- The hood that smothers the candle. It hangs from a lever, falls by its own weight and rests on the candle's rim.
- Datum: the hood's top, on its axis. A 3.5 mm wire shank enters there and is fixed for good.
- Waiting position: the datum is 183 mm above the rim of a new candle, and at least 60 mm must stay free above that rim.
- Candle: 50 mm across. The hood must rest on it, not slip over it.
- Landing error: up to 9 mm either way, with the wick still inside the mouth.
- Weight: at least 90 g with the 4 g wire eye, to outweigh the chain and its pull ring on the lever's other arm.
- Worst load: 50 N pulled down by hand.
- Hot gas and soot from the flame below.
- 200 a year.

Gas from the flame collects at the top, so a tall cone closed at the tip suits the job. It is 115 mm tall, which leaves 68 mm above a new candle.

The mouth is about 52 mm outside and 49 mm inside. That is less than the candle's 50 mm, so the rim lands on wax, and its 24 mm inner radius covers a wick 9 mm off centre. The tip is about 7 mm outside, with a bore that just takes the shank.

The weight sets the wall. DC01 sheet of 1.2 mm gives about 101 g; 0.8 mm would give about 68 g and fall short.

A laser-cut sector is wrapped round a tapered mandrel until it laps by 15 degrees, about 7 mm at the mouth, where it is tacked. The steel stays unpainted, as paint would burn.

The model, in CadQuery:

```python
"""Cone. A sector of sheet, wrapped round until it laps over its own edge."""

from math import atan2, cos, degrees, radians, sin
import cadquery as cq

CONE_H, CONE_D, CONE_TIP_D = 115, 51, 6  # of the inner turn; the lap runs right up and thickens the tip
CONE_T = 1.2  # heavy enough to outweigh chain and ring
LAP_ANGLE = 15
LAP_GAP = 0.1
CONE_ANGLE = degrees(atan2((CONE_D - CONE_TIP_D) / 2, CONE_H))
LAP_STEP = CONE_T / cos(radians(CONE_ANGLE)) + LAP_GAP
CONE_TURNS = [(0, 180), (LAP_STEP / 2, 180), (0, LAP_ANGLE)]  # centre and angle; each turn is half a step wider than the last

dx, dz = CONE_T * cos(radians(CONE_ANGLE)), CONE_T * sin(radians(CONE_ANGLE))
wall = [
    (CONE_TIP_D / 2, 0),
    (CONE_D / 2, -CONE_H),
    (CONE_D / 2 - dx, -CONE_H - dz),
    (CONE_TIP_D / 2 - dx, -dz),
]

cone = cq.Workplane("XZ")
for centre, angle in CONE_TURNS:
    cone = cone.polyline(wall).close().revolve(angle, (centre, 0), (centre, -1))
    wall = [(2 * centre - x, z) for x, z in wall]  # half a turn on, the section is across the axis

result = cone
```
